A locking plug needs a front that holds three curved blades, 1.8 mm thick on a 25 mm circle, insulated from each other at 250 V: at 110 degrees (38 degrees wide), 350 (48 degrees) and 250 (from 227 to 264, plus an inward key), all with shoulders that bear 3 mm behind the face. It sits in a 44.5 mm bore with a 3 mm key at 25 degrees that ends 4 mm behind the face, and is held by three 3.5 mm screws on a 37 mm circle (60, 180, 300 degrees), with 6.5 × 2.6 mm heads and 2.6 mm necks, which mustn't drop out when undone. A terminal cover closes its back at 10 mm with a central 3 mm thread-forming screw that reaches to 4 mm behind the face; a 133 N cord pull passes through it, and 200,000 are made a year.

The part is an insulator full of slots and bosses, so it is moulded in flame-retardant nylon. The 3 mm face takes the pull from the blades' shoulders.

Each slot is 0.2 mm wider than its blade on both faces, for easy pressing from behind. Small ribs and a land then press 0.05 mm into the root and take up the play.

The back is cored into three chambers. Ribs 1.8 mm thick part the poles and tie the central hub to the screw bosses. The hub has a 2.4 mm pilot for the cover's screw.

Notches 3 mm deep sink the 2.6 mm heads below the face. Under each is a lip 1.2 mm thick with a 3.2 mm hole: the 3.5 mm thread is forced through once, and the thin neck then turns freely but can't drop out. A slot in the skirt clears the key.

The part in FreeCAD (millimetres):

```python
"""Insert."""

import FreeCAD as App
import Part
from FreeCAD import Vector
from math import asin, cos, degrees, radians, sin, tan

FINE_DRAFT = 0.6
PLAY = 0.2
WALL = 1.8
ROOT_CRUSH = 0.05
BLADE_CIRCLE, BLADE_T = 25, 1.8
BLADE_IN, BLADE_OUT = (BLADE_CIRCLE - BLADE_T) / 2, (BLADE_CIRCLE + BLADE_T) / 2
POLES = 250, 110, 350  # ground G, narrow blade X, wide blade Y
GROUND_ARC, NARROW_ARC, WIDE_ARC, NECK_ARC = 46, 38, 48, 28
NARROW_NECK_AT = (NECK_ARC - NARROW_ARC) / 2  # one hook; the other blades have two
KEY_L, KEY_BEND, KEY_END = 1.5, 1.2, 90  # the ground's edge turns inward beside its neck
KEY_CENTRE = Vector(
    (BLADE_IN - KEY_BEND) * cos(radians(NECK_ARC / 2)),
    (BLADE_IN - KEY_BEND) * sin(radians(NECK_ARC / 2)),
    0,
)
FACE_D, FACE_R, DISC_D = 44, 0.6, 8.8
NOTCH_D, NOTCH_FLARE, NOTCH_R = 7.2, 8, 0.8
SCREW_CIRCLE = 37
SCREW_AT = 60
PANEL_IN, PANEL_OUT, PANEL_FROM, PANEL_TO, PANEL_R = 17.2, 21, -10, 40, 0.4
SLOT_ARC, SLOT_RIB_R = 2, 2  # a slot's arc over its blade's; the rib that bears on the blade's hollow side
RIB_Z = -1  # a slot's land and end ribs begin under the face
FACE_T, NOTCH_H, RECESS_H = 3, 3, 0.5
INSERT_H, SKIRT_T, BOSS_D, HUB_D = 10, 2.5, 7.5, 6.2
BACK_R = FACE_D / 2 - (INSERT_H - 2 * NOTCH_H) * tan(radians(FINE_DRAFT))
INDEX_AT, INDEX_W, INDEX_Z = 25, 3, -4  # the key that sets the insert one way in the housing
COVER_T = 2
LEDGE_D = 42
LEDGE_Z = -INSERT_H - COVER_T
SCREW_D = 3.5
KEEPER_D = 3.2
KEEPER_T = 1.2
COVER_SCREW_D = 3
PILOT, CLEARANCE = 0.8, 0.4  # a pilot's share of the diameter; what a through hole has over it

ORIGIN, UP = Vector(0, 0, 0), Vector(0, 0, 1)


def lean(height):
    return abs(height) * tan(radians(FINE_DRAFT))


def polar(radius, angle, z=0):
    return Vector(radius * cos(radians(angle)), radius * sin(radians(angle)), z)


def turn(body, angle):
    return body.rotated(ORIGIN, UP, angle)


def edges_at(shape, z):
    return [e for e in shape.Edges if all(abs(v.Z - z) < 1e-6 for v in e.Vertexes)]


def sector(start, end, inner=BLADE_IN, outer=BLADE_OUT, centre=ORIGIN, z=0):
    middle = (start + end) / 2
    a, b, c = [centre + polar(inner, angle, z) for angle in (start, middle, end)]
    d, e, f = [centre + polar(outer, angle, z) for angle in (end, middle, start)]
    return Part.Face(
        Part.Wire(
            [
                Part.Arc(a, b, c).toShape(),
                Part.LineSegment(c, d).toShape(),
                Part.Arc(d, e, f).toShape(),
                Part.LineSegment(f, a).toShape(),
            ]
        )
    )


def line_slot(arc, play=0):
    return sector(-arc / 2, arc / 2, BLADE_IN - play, BLADE_OUT + play).extrude(UP * -FACE_T)


def ground_slot(arc, key_length, play=0):
    root = sector(-arc / 2, NECK_ARC / 2, BLADE_IN - play, BLADE_OUT + play).extrude(UP * -FACE_T)
    bend = sector(
        NECK_ARC / 2, KEY_END, KEY_BEND - play, KEY_BEND + BLADE_T + play, KEY_CENTRE
    ).extrude(UP * -FACE_T)
    key = Part.makeBox(
        key_length + play,
        BLADE_T + 2 * play,
        FACE_T,
        KEY_CENTRE + Vector(-key_length - play, KEY_BEND - play, -FACE_T),
    )
    return root.fuse(bend).fuse(key).removeSplitter()


def notch(grow=0):
    """The outline of a flared notch for a screw head."""
    radius = NOTCH_D / 2 + grow
    start = polar(radius, 90 + NOTCH_FLARE)
    out = start + polar(NOTCH_D, NOTCH_FLARE)
    end, back = Vector(start.x, -start.y, 0), Vector(out.x, -out.y, 0)
    return Part.Face(
        Part.Wire(
            [
                Part.LineSegment(back, out).toShape(),
                Part.LineSegment(out, start).toShape(),
                Part.Arc(start, Vector(-radius, 0, 0), end).toShape(),
                Part.LineSegment(end, back).toShape(),
            ]
        )
    )


def keyway():
    """Room for the housing's key, in the insert's skirt and the cover's flange."""
    top = INDEX_Z + PLAY
    slope = lean(top - LEDGE_Z)
    x = LEDGE_D / 2 - PLAY
    half = INDEX_W / 2 + PLAY
    # a wedge narrows along y, so it is drawn lying down and then stood up
    room = Part.makeWedge(
        x, LEDGE_Z, -half, -half + slope, x + slope,
        x + INDEX_W, top, half, half - slope, x + INDEX_W - slope,
    ).rotated(ORIGIN, Vector(1, 0, 0), 90)
    return turn(room, INDEX_AT)


def slot_ribs(arc, keyed):
    """What grips a blade's root: a land along its back, and a crush rib at each end"""
    off = SLOT_RIB_R - ROOT_CRUSH
    last = polar(BLADE_CIRCLE / 2, arc / 2) + polar(off, arc / 2 + 90)
    first = Vector(last.x, -last.y, 0)
    on_key = KEY_CENTRE + Vector(-KEY_L / 2, KEY_BEND + BLADE_T + off, 0)
    land = sector(
        -arc / 2,
        (NECK_ARC if keyed else arc) / 2,
        BLADE_OUT - ROOT_CRUSH,
        BLADE_OUT + 2 * PLAY,
        z=RIB_Z,
    ).extrude(UP * (-FACE_T - RIB_Z))
    ends = [
        Part.makeCylinder(SLOT_RIB_R, FACE_T + RIB_Z, centre + UP * -FACE_T)
        for centre in (first, on_key if keyed else last)
    ]
    return land.multiFuse(ends)


SCREW_ANGLES = [SCREW_AT + 120 * i for i in range(3)]
SCREWS = [polar(SCREW_CIRCLE / 2, angle) for angle in SCREW_ANGLES]

# The face, drafted from its wide back towards the front
spread = lean(NOTCH_H)
widest = FACE_D / 2 + spread
notch_centre = Vector(SCREW_CIRCLE / 2, 0, 0)
reach = FACE_D / 2 - NOTCH_R  # to the centre of a notch's rounded corner
corner_at = NOTCH_FLARE + degrees(
    asin((NOTCH_D / 2 + NOTCH_R - notch_centre.x * sin(radians(NOTCH_FLARE))) / reach)
)
corner_arc = corner_at + 90 - NOTCH_FLARE


def drafted(centre, radius, start, arc, grow):
    """A conical wall, its radius larger by grow at the back."""
    line = Part.LineSegment(
        centre + polar(radius + grow, start, -NOTCH_H), centre + polar(radius, start)
    )
    return line.toShape().revolve(centre, UP, arc)


def flare(side):
    """The flat wall between a notch's round and its corner."""
    corner = polar(reach, corner_at)
    points = [
        notch_centre + polar(NOTCH_D / 2 - spread, 90 + NOTCH_FLARE, -NOTCH_H),
        corner + polar(NOTCH_R + spread, NOTCH_FLARE - 90, -NOTCH_H),
        corner + polar(NOTCH_R, NOTCH_FLARE - 90),
        notch_centre + polar(NOTCH_D / 2, 90 + NOTCH_FLARE),
    ]
    points = [Vector(p.x, side * p.y, p.z) for p in points]
    return Part.Face(Part.makePolygon(points + points[:1]))


# a third of the outline, wall after wall
third = [
    drafted(polar(reach, -corner_at), NOTCH_R, -corner_at, corner_arc, spread),
    flare(-1),
    drafted(notch_centre, NOTCH_D / 2, 90 + NOTCH_FLARE, 180 - 2 * NOTCH_FLARE, -spread),
    flare(1),
    drafted(polar(reach, corner_at), NOTCH_R, NOTCH_FLARE - 90, corner_arc, spread),
    drafted(ORIGIN, FACE_D / 2, corner_at, 120 - 2 * corner_at, spread),
]
walls = [turn(wall, angle) for angle in SCREW_ANGLES for wall in third]
ends = [
    Part.Face(Part.Wire([edge for wall in walls for edge in edges_at(wall, z)]))
    for z in (-NOTCH_H, 0)
]
skin = Part.makeCompound(walls + ends)
skin.sewShape()
part = Part.makeSolid(skin.Shells[0])
part = part.makeFillet(FACE_R, edges_at(part, 0))
part = part.fuse(Part.makeCone(BACK_R, widest, INSERT_H - NOTCH_H, UP * -INSERT_H))

panel = sector(PANEL_FROM, PANEL_TO, PANEL_IN, PANEL_OUT).extrude(UP * -RECESS_H)
panel = panel.makeFillet(
    PANEL_R, [e for e in panel.Edges if abs(e.tangentAt(e.FirstParameter).z) > 0.9]
)
disc = Part.makeCylinder(DISC_D / 2, RECESS_H, UP * -RECESS_H)
part = part.cut(panel).cut(disc)

# One chamber for each pole, between ribs that tie the hub to the screw bosses
chamber_h = INSERT_H - FACE_T
slope = lean(chamber_h)
chamber_r = BACK_R - SKIRT_T
chambers = Part.makeCone(chamber_r, chamber_r - slope, chamber_h, UP * -INSERT_H)
hub = Part.makeCone(HUB_D / 2, HUB_D / 2 + slope, chamber_h, UP * -INSERT_H)
chambers = turn(chambers.cut(hub), SCREW_AT)  # the cones' seams lie in a rib
rib = Part.Face(
    Part.makePolygon(
        [
            Vector(0, -WALL / 2, -INSERT_H),
            Vector(0, WALL / 2, -INSERT_H),
            Vector(0, WALL / 2 + slope, -FACE_T),
            Vector(0, -WALL / 2 - slope, -FACE_T),
            Vector(0, -WALL / 2, -INSERT_H),
        ]
    )
).extrude(Vector(SCREW_CIRCLE / 2, 0, 0))
boss = Part.makeCone(
    BOSS_D / 2, BOSS_D / 2 + slope, chamber_h, notch_centre + UP * -INSERT_H
)
notch_wall = (
    notch(WALL)
    .extrude(UP * (FACE_T - NOTCH_H - SKIRT_T))
    .translated(notch_centre + UP * -FACE_T)
)
for angle in SCREW_ANGLES:
    for body in (boss, rib, notch_wall):
        chambers = chambers.cut(turn(body, angle))
part = part.cut(chambers)
part = part.cut(keyway())

# Blade slots and their ribs
slots = (
    ground_slot(GROUND_ARC + SLOT_ARC, KEY_L, PLAY),
    line_slot(NARROW_ARC + SLOT_ARC, PLAY),
    line_slot(WIDE_ARC + SLOT_ARC, PLAY),
)
for at, slot, neck_at in zip(POLES, slots, (0, NARROW_NECK_AT, 0)):
    bearing = Part.makeCylinder(
        SLOT_RIB_R, FACE_T, Vector(-(BLADE_IN - SLOT_RIB_R + ROOT_CRUSH), 0, -FACE_T)
    )
    bearing = turn(bearing, neck_at + 180)  # its seam faces away from the blade
    part = part.cut(turn(slot.cut(bearing), at))
for at, arc in zip(POLES, (GROUND_ARC, NARROW_ARC, WIDE_ARC)):
    part = part.fuse(turn(slot_ribs(arc, keyed=at == POLES[0]), at))

# Screw holes: the assembly screws are driven through their lips once, and then stay
for centre in SCREWS:
    part = part.cut(Part.makeCylinder(KEEPER_D / 2, INSERT_H, centre + UP * -INSERT_H))
    part = part.cut(
        Part.makeCylinder(
            (SCREW_D + CLEARANCE) / 2,
            INSERT_H,
            centre + UP * (-NOTCH_H - KEEPER_T - INSERT_H),
        )
    )
part = part.cut(
    Part.makeCylinder(PILOT * COVER_SCREW_D / 2, INSERT_H - FACE_T, UP * -INSERT_H)
)

result = part.removeSplitter()
Part.show(result)
```
